- Joins the end of a control rope to a fixed plate, so that the rope can swing as a crane's boom lifts. There is one at each end of the rope.
- Plate: 10 mm thick with an 8.1 mm hole. In the directions the rope takes, its edge comes up to 25 mm from the hole's centre.
- Pin: shoulder screw, 8 mm in diameter and 25 mm long, with an M6 lock nut.
- Rope end: M8 stud, normally screwed in 18 mm. It must go 6 mm further in or out, to level the camera.
- Pull: up to 1 kN, always in tension. Swing: 64 degrees.
- It hangs in the open, within reach of hands.
- 120 a year.

The pull is small, so fit and swing set the sizes. The pin's shoulder makes the fork 25 mm wide. A 10.4 mm slot leaves 0.2 mm each side of the plate and two cheeks of 7.3 mm. At the pin they have 2 × 7.3 × (22 − 8.1) = 203 mm², so 1 kN gives 5 MPa.

The slot runs 36 mm back from the pin, past the 25 mm that the plate's edge needs over the whole swing. The body ends 100 mm from the pin, where the M8 thread is 24 mm deep: the stud's normal 18 mm plus 6 mm for levelling.

I mill it from 6061-T6 bar, light and easily anodised. The pin's hole is reamed before the slot is cut, so both cheeks line up. The nose has 8 mm corners, and tumbling takes off the sharp edges.

The part in CadQuery (millimetres):

```python
"""Rope clevis."""

import cadquery as cq

CHEEK_T = 10
CLEVIS_W, CLEVIS_H, CLEVIS_NOSE, CLEVIS_L, CLEVIS_THROAT, CLEVIS_TAP = 25, 22, 12, 100, 36, 30
PITCH = {3: 0.5, 4: 0.7, 5: 0.8, 6: 1, 8: 1.25, 10: 1.5, 12: 1.75, 16: 2}
TAP_DRILL = {3: 2.5, 4: 3.3, 5: 4.2, 6: 5, 8: 6.8, 10: 8.5, 12: 10.2, 16: 14}


def drill(body, place, d, depth):
    return body.copyWorkplane(place).circle(d / 2).cutBlind(-depth)


def tap(body, place, d, depth):
    """Blind threads; the tap drill goes three pitches deeper."""
    body = drill(body, place, d, depth)
    return drill(body, place, TAP_DRILL[d], depth + 3 * PITCH[d])


part = (
    cq.Workplane("XY", origin=(-CLEVIS_NOSE, 0, 0))
    .box(CLEVIS_NOSE + CLEVIS_L, CLEVIS_H, CLEVIS_W, centered=(False, True, True))
    .edges("|Z and <X")
    .fillet(8)
    .edges("|Z and >X")
    .fillet(2)
)
part = drill(part, cq.Workplane("XY", origin=(0, 0, CLEVIS_W / 2)), 8.1, CLEVIS_W)

throat = (
    cq.Workplane("XY")
    .box(2 * CLEVIS_THROAT, 2 * CLEVIS_H, CHEEK_T + 0.4)
    .edges("|Y")
    .fillet(3.5)
)
part = part.cut(throat)

result = tap(part, cq.Workplane("YZ", origin=(CLEVIS_L, 0, 0)), 8, CLEVIS_TAP - 6)
```
